Over the slow gear train of a pool cleaner goes a case that steadies its shafts and keeps the gears in place.

Datum: the lid it stands on, z=0, with x and y from the output shaft, in mm. Screws ST3.5 at (-10,±28), (24,±30), (76,0); 3 mm pegs at (7,29), (64,-22). Round the output shaft the lid carries a ring, 43.6 across and 2.5 high, which the case goes over. The output gear is 40.2 across with its top at z=21.7; above that its 14 mm hub is a journal up to z=26.3. Three 3 mm pins, fixed below, end at z=9.5 at (49.35,14.05), z=21 at (42.8,-4) and z=25 at (24,0), each ±0.5. The gears on them top out at z=4.6, 17.2 and 21.4; the largest is 30.6 across.

The hull's cover lies 27 mm above the lid on the centreline and falls away beyond 20 mm to either side. In a jam the output mesh pushes with 70 N. The gears run in pool water, which must get in and drain. 20,000 a year.

The case is a bearing block more than a cover. Its roof holds the output gear's journal in a 14.2 mm bore, right above the mesh, so the 70 N of a jam has little lever. Over some 3 mm of contact that is 70/(14 × 3) = 1.7 MPa.

Three bosses hang from the roof. Each has a 3.1 mm seat for a pin's head, deep enough for the pin's length tolerance, and ends 0.5 mm above its gear, so the gears can't climb.

Inside, the oval is 44 mm wide, about 1.5 mm clear of the output gear. Walls are 2 mm, and the roof's edges are rounded by 3.5 mm where the cover falls away. The highest boss reaches 26.7 mm.

Two peg holes place the case and five lugs take the screws. Three 6 mm vents in the roof flood the case, and drain it when the cleaner is turned over. ABS holds these positions well, in a plain two-part mould.

The part in FreeCAD (millimetres):

```python
"""Gear case. The lid's top, z = 0 in the brief, lies at z = 13.5 here; x and y are the same."""

import math
import FreeCAD as App
import Part
from FreeCAD import Vector

DRAFT = 1.0
BORE_DRAFT = 0.6
CLEAR_D = 3.9
FIT = 0.2
RUNNING = 0.2  # play of the output gear's journal in its bore, on the diameter
MODULE, PINION_TEETH, WHEEL_TEETH, OUTPUT_TEETH = 0.8, 11, 37, 49
LEVEL, FACE, OUTPUT_FACE, WHEEL_LIFT = 4.2, 2.6, 5.2, 0.3
HUB_D = 7
PIN_D = 3
PIN_LENGTH = 26
STAGE = MODULE * (PINION_TEETH + WHEEL_TEETH) / 2
TRAIN_ANGLES = (-12, 70)
Z_AXIS = Vector(0, 0, 1)
PIN_C = Vector(MODULE * (PINION_TEETH + OUTPUT_TEETH) / 2, 0, 0)
PIN_B = PIN_C + App.Rotation(Z_AXIS, TRAIN_ANGLES[0]).multVec(Vector(STAGE, 0, 0))
PIN_A = PIN_B + App.Rotation(Z_AXIS, TRAIN_ANGLES[1]).multVec(Vector(STAGE, 0, 0))
THIN = 2.2
HOUSING_TOP_Z = 11.5
COLUMNS = [(-10, -28), (-10, 28), (76, 0), (24, -30), (24, 30)]
DOWELS = [(7, 29), (64, -22)]
LUG_D, LUG_H = 10, 3
LID_H = 2
LID_TOP_Z = HOUSING_TOP_Z + LID_H
GEARS_Z = LID_TOP_Z + 0.4
END_PLAY = 0.5
OUTPUT_Z = GEARS_Z + 3 * LEVEL + WHEEL_LIFT + FACE + 0.6
OUTPUT_TOP_Z = OUTPUT_Z + OUTPUT_FACE
OUTPUT_HUB_D = 14
JOURNAL_END_Z = 39.8
CASE_LENGTH, CASE_BORE, CASE_WALL, CASE_ROUND, VENT_D = 47, 44, 2, 3.5, 6
CASE_ROOF_Z = OUTPUT_TOP_Z + END_PLAY + 0.4
PIN_FLOOR, PIN_PLAY = 1, 0.7  # the pins are up to 0.5 longer or shorter than their name
PINS = [(PIN_A, -3), (PIN_B, 8.5), (PIN_C, 12.5)]  # with the height of the foot


def taper(length, angle=DRAFT):
    return abs(length) * math.tan(math.radians(angle))


def cone(d, z0, z1, at=(0, 0), angle=DRAFT):
    """An upright round that is d across at z0 and narrows toward z1; a negative angle widens it."""
    base, way = Vector(at[0], at[1], z0), Vector(0, 0, z1 - z0)
    if not angle:
        return Part.makeCylinder(d / 2, abs(z1 - z0), base, way)
    return Part.makeCone(d / 2, d / 2 - taper(z1 - z0, angle), abs(z1 - z0), base, way)


def turned(profile):
    """A solid of revolution about Z from (radius, height) points."""
    points = [Vector(r, 0, z) for r, z in profile]
    return Part.Face(Part.makePolygon(points + points[:1])).revolve(Vector(0, 0, 0), Z_AXIS, 360)


def pin_seat(at, z_mouth, z_floor):
    """A seat for the end of a gear pin or for a peg, with its lead-in."""
    d, way = PIN_D + FIT / 2, math.copysign(0.4, z_floor - z_mouth)
    seat = turned([(0, z_mouth), (d / 2 + 0.4, z_mouth), (d / 2, z_mouth + way), (d / 2, z_floor), (0, z_floor)])
    return seat.translated(Vector(at[0], at[1], 0))


def drafted_oval(width, z0, z1, rounding):
    """An oval block that is width across at z0 and narrows toward z1, where its edge is rounded."""
    draft = math.radians(DRAFT)
    r_top = width / 2 - taper(z1 - z0)
    centre = Vector(0, r_top - rounding * (1 - math.sin(draft)) / math.cos(draft), z1 - rounding)
    start, middle, end = [centre + Vector(0, math.cos(a), math.sin(a)) * rounding
                          for a in (draft, (draft + math.pi / 2) / 2, math.pi / 2)]
    outline = Part.makePolygon([end, Vector(0, 0, z1), Vector(0, 0, z0), Vector(0, width / 2, z0), start])
    profile = Part.Face(Part.Wire(outline.Edges + [Part.Arc(start, middle, end).toShape()]))
    # One side and one end, then the same turned half round
    half = [profile.extrude(Vector(CASE_LENGTH, 0, 0)), profile.revolve(Vector(0, 0, 0), Z_AXIS, 180)]
    other = [s.rotated(Vector(CASE_LENGTH / 2, 0, 0), Z_AXIS, 180) for s in half]
    return half[0].multiFuse(half[1:] + other).removeSplitter()


def slot(start, end, width):
    """A plate as high as the lugs, with round ends about start and end."""
    along = (end - start).normalize() * (width / 2)
    side = Vector(-along.y, along.x, 0)
    edges = [
        Part.LineSegment(start - side, end - side),
        Part.Arc(end - side, end + along, end + side),
        Part.LineSegment(end + side, start + side),
        Part.Arc(start + side, start - along, start - side),
    ]
    return Part.Face(Part.Wire([e.toShape() for e in edges])).extrude(Vector(0, 0, LUG_H))


def lugged_plate():
    """The gear case's oval with a lug for each screw and peg."""
    plate = slot(Vector(0, 0, LID_TOP_Z), Vector(CASE_LENGTH, 0, LID_TOP_Z), CASE_BORE + 2 * CASE_WALL + 1)
    for x, y in COLUMNS + DOWELS:
        root = Vector(min(max(x, 0), CASE_LENGTH), 0, LID_TOP_Z)
        plate = plate.fuse(slot(root, Vector(x, y, LID_TOP_Z), LUG_D)).removeSplitter()
    return plate


VENTS = [(CASE_LENGTH * k / 3, -CASE_BORE / 4 - 2) for k in range(1, 4)]


def case_holes():
    """The output gear's bearing, the holes for screws and pegs, and the vents, by which the case floods and drains."""
    r, mouth = (OUTPUT_HUB_D + RUNNING) / 2, OUTPUT_TOP_Z + END_PLAY
    bearing = turned([(0, mouth), (r + 0.5, mouth), (r, mouth + 0.5), (r - taper(JOURNAL_END_Z - mouth, BORE_DRAFT), JOURNAL_END_Z), (0, JOURNAL_END_Z)])
    return [bearing, *(cone(CLEAR_D, LID_TOP_Z, LID_TOP_Z + LUG_H, at, 0) for at in COLUMNS), *(pin_seat(at, LID_TOP_Z, LID_TOP_Z + LUG_H) for at in DOWELS),
            *(cone(VENT_D, CASE_ROOF_Z, CASE_ROOF_Z + CASE_WALL, at, 0) for at in VENTS)]


top, pin_tops = CASE_ROOF_Z + CASE_WALL, [foot + PIN_LENGTH + PIN_PLAY for _, foot in PINS]
room = drafted_oval(CASE_BORE, LID_TOP_Z, CASE_ROOF_Z, CASE_ROUND - CASE_WALL)
case = drafted_oval(CASE_BORE + 2 * CASE_WALL, LID_TOP_Z, top, CASE_ROUND)
case = case.fuse(lugged_plate()).removeSplitter()
case = case.cut(room)

# Bosses for the output gear and the three pins, whose ends also hold the gears down
rounds = [cone(OUTPUT_HUB_D + 2 * THIN, CASE_ROOF_Z, z) for z in (OUTPUT_TOP_Z + END_PLAY, JOURNAL_END_Z)]
rounds.append(cone(HUB_D, top, pin_tops[2] + PIN_FLOOR, PIN_C))
bosses = [(at, GEARS_Z + levels * LEVEL + END_PLAY, floor) for (at, _), levels, floor in zip(PINS, (1, 4, 5), pin_tops)]
rounds += [cone(HUB_D - 2 * FIT, mouth, CASE_ROOF_Z, at, -BORE_DRAFT) for at, mouth, _ in bosses]
case = case.multiFuse(rounds).removeSplitter()

holes = [pin_seat(*boss) for boss in bosses]
holes.append(cone(PIN_D + FIT, top, pin_tops[0] + 1.5, PIN_A))
holes += case_holes()
result = case.cut(holes).removeSplitter()
Part.show(result)
```
